20,000 times a year, a servo needs this pinion to pass 0.25 N·m at stall, turning at up to 1,050 rpm in grease. It runs in two brass bushes of 2.0 mm bore and 2.2 mm length, whose thrust faces look at each other 6.9 mm apart; from the lower face, a wheel to be pressed on occupies 0.25 to 2.05 mm, with its hole cut to suit the pinion. The driven wheel, on an axis 8.7 mm away, lies between 3.85 and 6.65 mm and has 47 teeth of module 0.3, shifted +0.08; the reduction is 4.7, and the upper bush takes about 130 N.

A reduction of 4.7 gives 10 teeth, shifted +0.45 to suit the centres. The root circle is then only 2.52 mm across. A 2 mm pin through it would leave a rim of 0.26 mm, so the pinion is solid and carries its own journals.

These are ground to 1.985 mm for the 2.0 mm bushes and are 2.1 mm long. The upper one bends at its shoulder with 130 N × 1.2 mm / 0.77 mm³ = 200 MPa, easy for case-hardened 16MnCr5.

The body is 6.7 mm long, which gives 0.2 mm of float. Plain collars, 2.4 mm across and 0.15 mm high, take the thrust, so that tooth ends don't scrape the brass. At the lower end the teeth are turned down to 3.4 mm over 1.8 mm. The wheel presses on there against the full teeth, and the stub's teeth carry the torque.

The model, in build123d:

```python
"""Second pinion. z = 0 is its lower collar's face, 0.1 mm above the lower bush's thrust face at mid float."""

import math
from build123d import *

STAGES = [(0.3, 9, 0.45, 49, -0.45, 0.05), (0.3, 13, 0.6, 44, -0.07, 0.03), (0.3, 10, 0.45, 47, 0.08, 0.025), (0.5, 11, 0.55, 32, -0.35, 0.02)]
PINIONS = [(module, teeth, shift, 0) for module, teeth, shift, *_ in STAGES]
PRESSURE_ANGLE, ROOT_FILLET = 20, 0.3  # the fillet's least height, in modules
SECOND_PINION = (2, 29.9, 6.7, 1.8, 3.4, 2.4)  # solid, with a journal at each end
COLLAR = 0.15
PINION_JOURNAL_D = 1.985
PINION_JOURNAL_L = 2.1
PIN_LEAD_IN = 0.3
UP = (Align.CENTER, Align.CENTER, Align.MIN)


def level(z):
    return Plane.XY.offset(z)


def polar(radius, degrees):
    return radius * math.cos(math.radians(degrees)), radius * math.sin(math.radians(degrees))


def tip_diameter(gear):
    module, teeth, shift, _ = gear
    return module * (teeth + 2 + 2 * shift)


def root_radius(gear):
    module, teeth, shift, _ = gear
    return module * (teeth / 2 - 1.25 + shift)


def flank(gear, tip_d=None, less=0.0):
    """One involute flank from the root fillet to the tip, as (radius, degrees from the tooth's middle); less thins the tooth."""
    module, teeth, shift, backlash = gear
    pressure, pitch = math.radians(PRESSURE_ANGLE), module * teeth / 2
    base = pitch * math.cos(pressure)
    start, tip = max(base, root_radius(gear) + ROOT_FILLET * module), ((tip_d or tip_diameter(gear)) - less) / 2
    thickness = module * (math.pi / 2 + 2 * shift * math.tan(pressure)) - backlash - less
    involute = lambda angle: math.tan(angle) - angle
    half = lambda r: math.degrees(thickness / 2 / pitch + involute(pressure) - involute(math.acos(min(base / r, 1))))
    return [(r, half(r)) for r in (start, (start + tip) / 2, tip)]


def gear_outline(gear):
    """An involute spur gear with round roots and one tooth on +x."""
    points, teeth = flank(gear), gear[1]
    (start, foot), (tip, _), step = points[0], points[-1], 360 / teeth
    rising, falling = ([polar(r, side * a) for r, a in points] for side in (-1, 1))
    with BuildLine(mode=Mode.PRIVATE) as tooth:
        ThreePointArc(*rising)
        ThreePointArc(rising[-1], (tip, 0), falling[-1])
        ThreePointArc(*falling)
        ThreePointArc(falling[0], polar(root_radius(gear), step / 2), polar(start, step - foot))
    outline = Face(Wire([edge.rotate(Axis.Z, k * step) for k in range(teeth) for edge in tooth.edges()]))
    return outline if outline.normal_at().Z > 0 else -outline


def stub_pinion(stage, _, length, stub_l, stub_d, collar_d, bore=None):
    """A pinion between two plain thrust collars; next to z = 0 its teeth are turned down to a stub that is pressed into its wheel."""
    with BuildPart() as pinion:
        extrude(level(COLLAR) * gear_outline(PINIONS[stage]), length - 2 * COLLAR)
        with BuildSketch(level(COLLAR)):
            Circle(tip_diameter(PINIONS[stage]))
            Circle(stub_d / 2, mode=Mode.SUBTRACT)
        extrude(amount=stub_l, mode=Mode.SUBTRACT)
        Cylinder(collar_d / 2, length, align=UP)
        with Locations((0, 0, length / 2)):
            if bore:
                Cylinder(bore / 2, length, mode=Mode.SUBTRACT)
            else:
                Cylinder(PINION_JOURNAL_D / 2, length + 2 * PINION_JOURNAL_L)
                chamfer(pinion.edges().group_by(Axis.Z)[0] + pinion.edges().group_by(Axis.Z)[-1], PIN_LEAD_IN)
    return pinion.part


result = stub_pinion(*SECOND_PINION)
```
